Two of these a year close the left and right of a small indoor robot's body, leaning inward 5.9 degrees between a base and a top plate 155 mm apart, 124 mm long at the foot and 99 mm at the top, with the front and rear walls glued between them. An arm servo sits behind each, its axis 94 mm up the slope and midway along; its 11.6 mm collar and a 5.6 mm gear cap 6.6 mm above the axis reach 3.5 mm into the wall and must be located by it. The servo's ears are screwed to a doubler of 5 mm ABS, 38 x 30 mm, which is glued to the wall's inner face and must pass the servo's 0.18 N m on to it. Two thin wires pass through 8 mm from the axis and swing with the arm from straight behind it, down and forward through 120 degrees, and their 5.8 x 5 mm plug must pass behind the fitted servo, whose case is 11.8 mm wide.

One opening has to locate a servo and let wires move beside it. The wall is 5 mm foam board, knife-cut with square edges. At this lean a square edge leaves a wedge of about 0.5 mm at foot and crest, which the glue fills.

The upper part of the opening is a seat with 0.2 mm of play round the collar and gear cap. Two overlapping circles fix the servo's angle as well as its place while the doubler's glue sets. They can't take the torque: 0.18 N m at 6.6 mm is 27 N, or 1.4 MPa on 5.6 x 3.5 mm of cut edge, and the foam crushes well below that. The doubler's glue takes it, about 700 mm² lying on average more than 12 mm from the axis, at some 0.02 MPa in shear.

The rest is half of a 20 mm circle. It starts 30 degrees above straight behind and runs down and forward for 180 degrees, so the wires have 30 degrees to spare at each end of their swing.

A way 10 mm high reaches 12 mm behind the axis. Beyond the servo's half width of 5.9 mm that leaves 6.1 mm, and the plug passes with the servo in place. The edges are cut square, so the same piece turned over makes the other side.

The model, in FreeCAD:

```python
"""Side wall. The left one, its rear edge toward +x; turned over, it is the right one."""

import math
import FreeCAD as App
import Part
from FreeCAD import Vector

T = 5
SEAT_PLAY = 0.2  # round what a cut opening locates
BODY_H = 165  # with both plates
FOOT_W, FOOT_D = 134, 124  # outside the walls, on the base
CREST_W, CREST_D = 102, 99  # outside the walls, under the top plate
WALL_H = BODY_H - 2 * T
SIDE_LEAN = math.degrees(math.atan((FOOT_W - CREST_W) / 2 / WALL_H))
COLLAR_HOLE = 20  # room for a servo's collar with wires beside it
WIRE_SECTOR = 30  # a hand's wires swing in half of the shoulder opening, which starts this far above the rear
PLUG_WAY_W, PLUG_WAY_R = 10, 12  # through wall and doubler: an XH plug passes beside the fitted servo
SHOULDER_UP = 94  # midway between front and rear
COLLAR_D = 11.6
GEAR_CAP_D = 5.6
GEAR_CAP_X = -6.6


def sin(degrees):
    return math.sin(math.radians(degrees))


def cos(degrees):
    return math.cos(math.radians(degrees))


def wall_blank(foot, crest, lean):
    """A square-cut trapezoid. Where it leans, the glue fills a wedge of half a millimetre at foot and crest."""
    slope = (WALL_H - T * sin(lean)) / cos(lean)
    outline = Part.makePolygon([
        Vector(-foot / 2, 0, 0),
        Vector(foot / 2, 0, 0),
        Vector(crest / 2, slope, 0),
        Vector(-crest / 2, slope, 0),
        Vector(-foot / 2, 0, 0),
    ])
    return Part.Face(outline).extrude(Vector(0, 0, T))


def collar_seat():
    """It locates a servo, with its doubler screwed on, by collar and gear cap."""
    collar = Part.makeCylinder(COLLAR_D / 2 + SEAT_PLAY, T)
    gear_cap = Part.makeCylinder(GEAR_CAP_D / 2 + SEAT_PLAY, T, Vector(GEAR_CAP_X, 0, 0))
    return collar.fuse(gear_cap)


wall = wall_blank(FOOT_D, CREST_D, SIDE_LEAN)

wire_way = Part.makeCylinder(COLLAR_HOLE / 2, T, Vector(0, 0, 0), Vector(0, 0, 1), 180)
wire_way.rotate(Vector(0, 0, 0), Vector(0, 0, 1), 180 + WIRE_SECTOR)
plug_way = Part.makeBox(PLUG_WAY_R, PLUG_WAY_W, T, Vector(0, -PLUG_WAY_W / 2, 0))
seat = collar_seat()
seat.rotate(Vector(0, 0, 0), Vector(0, 0, 1), -90)

for opening in (wire_way, plug_way, seat):
    opening.translate(Vector(0, SHOULDER_UP, 0))
    wall = wall.cut(opening)

result = wall.removeSplitter()
Part.show(result)
```
